Base plate of a 12 kg floor robot that carries 5 kg, 15 kg at worst, in dusty halls. 3,000 a year. Datum: axle middle, X forward, Y left, mm.

Room: skirt inside R241.8, sides ±193.8. Keep clear: wheel arches |x|<44.5 beyond |y|=138; castor domes R42 at (185,0) (−165,0); no metal in the middle 76×76, corners R12 (floor reader's aerial).

M4 units on top: (200,±58) (170,±58) (−152,54) (−178,54) (−214,±46) (133,44) (133,16) (−113,44) (−113,16) (±12,±114) (±12,±130). M5: (93,−138) (110,−138) (75,−45) (110,−45) (−165,−52).
Skirt, M4 from below: (175,±110) (−70,±165) (−195,±90).
Posts and aerial, M4 passing through: (61,186) (−61,±186) (158,±172) (−198,±127) (−125.2,64.4) (−142.8,−61.4) (180,−90).
Axle-block dowels, 4 mm: (±21,±122).
M3 boards below: (±70,±92) (±92,±70) (±42,±42). Above: 48×89 about (−76,±132.5), 66×76 about (−145,113), 62×48 about (−96,−54); (−167,−75) (−119,−91) (−167,−164) (−119,−164).
Cable ties: (120,−29) (55,−29) (−48,−29).

Nearly everything here is a hole in a set place, so a flat plate cut by laser does nearly all of the job in one pass, without a press tool. I take 3 mm 5052 aluminium. It is light and accepts pressed-in nuts and standoffs, so no thread is cut in thin metal. Their holes are 4.2, 5.4 and 6.4 for M3, M4 and M5. Posts and aerial get plain 4.5 mm holes.

The outline stays just inside the skirt. The wheel openings clear the arches by 1.5 mm at their sides and by 1 mm at their inner edge, and the castor openings have a radius of 42.5. The inner edge lies closer, at |y| = 137, because of the M4 nuts at (±12,±130). Makers of such nuts ask for 6.9 mm from the middle of the hole to an edge, and here they have 7. With 1.5 mm to the arch there too, they would have only 6.5.

Each axle block has two dowels. The front one fits a reamed 4 mm hole and sets the position. The rear one lies in a slot of 5.5 x 4.2 along X, so it only aims the axle and the two don't fight over their spacing. The play of ±0.1 over 42 mm is 0.14 degrees.

Pairs of slots leave 4.5 mm bridges for the cable ties. An 84 x 54 opening at the front left, where nothing is mounted, saves weight.

The part in CadQuery (millimetres):

```python
"""Chassis. Z = 0 is its underside, 16 below the middle of the axle; Z points up."""

import math
import cadquery as cq

BODY_R, BODY_HALF, SIDE_R, CORNER_R = 250, 202, 1100, 70
POCKETS = [(x, s * y, s * way) for x, y, way in ((61, 186, 87), (-61, 186, 93), (158, 172, 61), (-198, 127, 147)) for s in (1, -1)]
SHELL_SCREWS = [(x, y) for x, y, _ in POCKETS[:1] + POCKETS[2:]]  # no post at (61, -186)
WELL_HALF = 41
WELL_Y = 141.5
SKIRT_SCREWS = [(x, s * y) for x, y in ((175, 110), (-70, 165), (-195, 90)) for s in (1, -1)]
SOCKET_X = -225
SOCKET_BOLT_X = 11
SOCKET_BOLT_Y = 46
PLATE_T = 3
PLATE_INSET = 9
LACING_AT = (-134, 1.5, -8)
LACING_SPAN = 127
LACING_HOLES = [(0, s * LACING_SPAN / 2) for s in (1, -1)]
TIE_BARS = [(x, -29) for x in (120, 55, -48)]
CLEAR = {3: 3.4, 4: 4.5, 5: 5.5, 6: 6.6, 8: 8.5}
CLINCH = {3: (4.2, 6.3), 4: (5.4, 7.9), 5: (6.4, 8.7)}  # hole, body
BLOCK_AT = 122
BLOCK_BOLTS = (24, 16)
DOWEL_X = 21
DOWEL_SLOT = (5.5, 4.2)  # a block's front dowel places it in a reamed hole of the chassis, its rear one aims it in this slot
FRONT_CASTOR_X, REAR_CASTOR_X = 185, -165
CASTOR_ROOM = 40
GUARD_WALL = 2
BRIDGE_BOLTS = (30, 116)
PIVOT_Y = 54
SPRING_Y = -52
PIVOT_BOLTS = 26
ARM_X = (62, 124)
FRAME_X = sum(ARM_X) / 2
FRAME_BOLTS = [(FRAME_X + x, y) for x, y in ((0, -138), (17, -138), (-18, -45), (17, -45))]  # placed so that a screwdriver reaches them from above
PACK_AT = (10, 30)
STRAP_HOLES = (246, 28)
BOARD_MARGIN = 4
DRIVER = (97, 56)
CONTROLLER = (70, 56)
POWER = (84, 74)
READER = (92, 92)
TILT_NOTCH = (36.5, -10.5)  # the tilt driver is as long as a wheel's, less the corner beyond this point, where the controller lies
DRIVERS_AT = [(-76, 132.5, -90), (-76, -132.5, 90)]  # left wheel, right wheel: x, y, turn
TILT_DRIVER_AT, CONTROLLER_AT, POWER_AT = (-143, -119.5, 90), (-96, -54, 0), (-145, 113, 90)
AERIAL_AT = (180, -90)
BAR_AT = 92
BAR_HOLES = 140


def polar(r, angle, about=(0, 0)):
    return about[0] + r * math.cos(math.radians(angle)), about[1] + r * math.sin(math.radians(angle))


def grid(dx, dy, about=(0, 0)):
    return [(about[0] + a * dx / 2, about[1] + b * dy / 2) for a in (1, -1) for b in (1, -1)]


def board_holes(size):
    return grid(size[0] - 2 * BOARD_MARGIN, size[1] - 2 * BOARD_MARGIN)


def laid(points, x, y, turn):
    """Points of a unit that lies turned at x, y on the chassis."""
    c, s = math.cos(math.radians(turn)), math.sin(math.radians(turn))
    return [(x + u * c - v * s, y + u * s + v * c) for u, v in points]


def round_the_body(inset):
    """The closed outline that runs round the body's eight arcs, inset from them."""
    back = SIDE_R - BODY_HALF
    y = ((SIDE_R - CORNER_R) ** 2 - (BODY_R - CORNER_R) ** 2 - back ** 2) / (2 * back)
    x = math.sqrt((BODY_R - CORNER_R) ** 2 - y ** 2)
    a, b = math.degrees(math.atan2(y, x)), math.degrees(math.atan2(y + back, x))
    arcs = [((0, 0), BODY_R, -a, a), ((x, y), CORNER_R, a, b), ((0, -back), SIDE_R, b, 180 - b), ((-x, y), CORNER_R, 180 - b, 180 - a)]
    path = cq.Workplane("XY").moveTo(*polar(BODY_R - inset, -a))
    for half in (1, -1):
        for centre, radius, start, end in arcs:
            middle, tip = (polar(radius - inset, angle, centre) for angle in ((start + end) / 2, end))
            path = path.threePointArc((half * middle[0], half * middle[1]), (half * tip[0], half * tip[1]))
    return path.close()


def window(width, height, radius, places):
    """Cutters for openings with rounded corners."""
    return cq.Workplane("XY").pushPoints(places).rect(width, height).extrude(PLATE_T).edges("|Z").fillet(radius)


TIE_POSTS = laid(LACING_HOLES, *LACING_AT)
POSTS = SHELL_SCREWS + TIE_POSTS
AXLE_BOLTS = [p for s in (1, -1) for p in grid(*BLOCK_BOLTS, (0, s * BLOCK_AT))]
DOWELS = [(a * DOWEL_X, s * BLOCK_AT) for s in (1, -1) for a in (1, -1)]
FRONT_DOWELS, REAR_DOWELS = DOWELS[::2], DOWELS[1::2]
SPRING_AT = (REAR_CASTOR_X, SPRING_Y)
BRACKET_BOLTS = grid(*BRIDGE_BOLTS, (FRONT_CASTOR_X, 0)) + [(REAR_CASTOR_X + a * PIVOT_BOLTS / 2, PIVOT_Y) for a in (1, -1)]
SOCKET_BOLTS = [(SOCKET_X + SOCKET_BOLT_X, s * SOCKET_BOLT_Y) for s in (1, -1)]
STRAP_BOLTS = grid(*STRAP_HOLES, PACK_AT)
M4_NUTS, M5_NUTS = BRACKET_BOLTS + SOCKET_BOLTS + STRAP_BOLTS + AXLE_BOLTS, FRAME_BOLTS + [SPRING_AT]
BARS_AT = [(*polar(BAR_AT, turn + 90), turn) for turn in (0, 90, 180, 270)]  # left, rear, right, front
BAR_SCREWS = [(a * BAR_HOLES / 2, 0) for a in (1, -1)]
TILT_HOLES = [(min(x, TILT_NOTCH[0] - 2 * BOARD_MARGIN) if y < 0 else x, y) for x, y in board_holes(DRIVER)]
BOARD_SCREWS = [p for holes, at in [*((board_holes(DRIVER), at) for at in DRIVERS_AT), (TILT_HOLES, TILT_DRIVER_AT), (board_holes(CONTROLLER), CONTROLLER_AT), (board_holes(POWER), POWER_AT)] for p in laid(holes, *at)]
FLOOR_SCREWS = [p for at in BARS_AT for p in laid(BAR_SCREWS, *at)] + board_holes(READER)

plate = (
    round_the_body(PLATE_INSET)
    .extrude(PLATE_T)
    .cut(window(2 * WELL_HALF + 10, 100, 8, [(0, s * (WELL_Y + 91 / 2)) for s in (1, -1)]))  # wheels; the inner edge lies 7 from the axle blocks' outer nuts, which need 6.9
    .cut(window(READER[0] - 16, READER[1] - 16, 12, [(0, 0)]))  # keeps metal off the reader's aerial
    .cut(window(84, 54, 12, [(100, 135)]))  # lightening
    .pushPoints([(FRONT_CASTOR_X, 0), (REAR_CASTOR_X, 0)])
    .circle(CASTOR_ROOM + GUARD_WALL + 0.5)
    .cutBlind(PLATE_T)
    .pushPoints([(x, y + s * 4) for x, y in TIE_BARS for s in (1, -1)])
    .slot2D(8, 3.5)
    .cutBlind(PLATE_T)
    .pushPoints(REAR_DOWELS)
    .slot2D(*DOWEL_SLOT)
    .cutBlind(PLATE_T)
)
for d, places in ((CLEAR[4], POSTS + [AERIAL_AT]), (CLINCH[4][0], M4_NUTS + SKIRT_SCREWS), (CLINCH[5][0], M5_NUTS), (CLINCH[3][0], BOARD_SCREWS + FLOOR_SCREWS), (4, FRONT_DOWELS)):
    plate = plate.pushPoints(places).circle(d / 2).cutBlind(PLATE_T)

result = plate
```
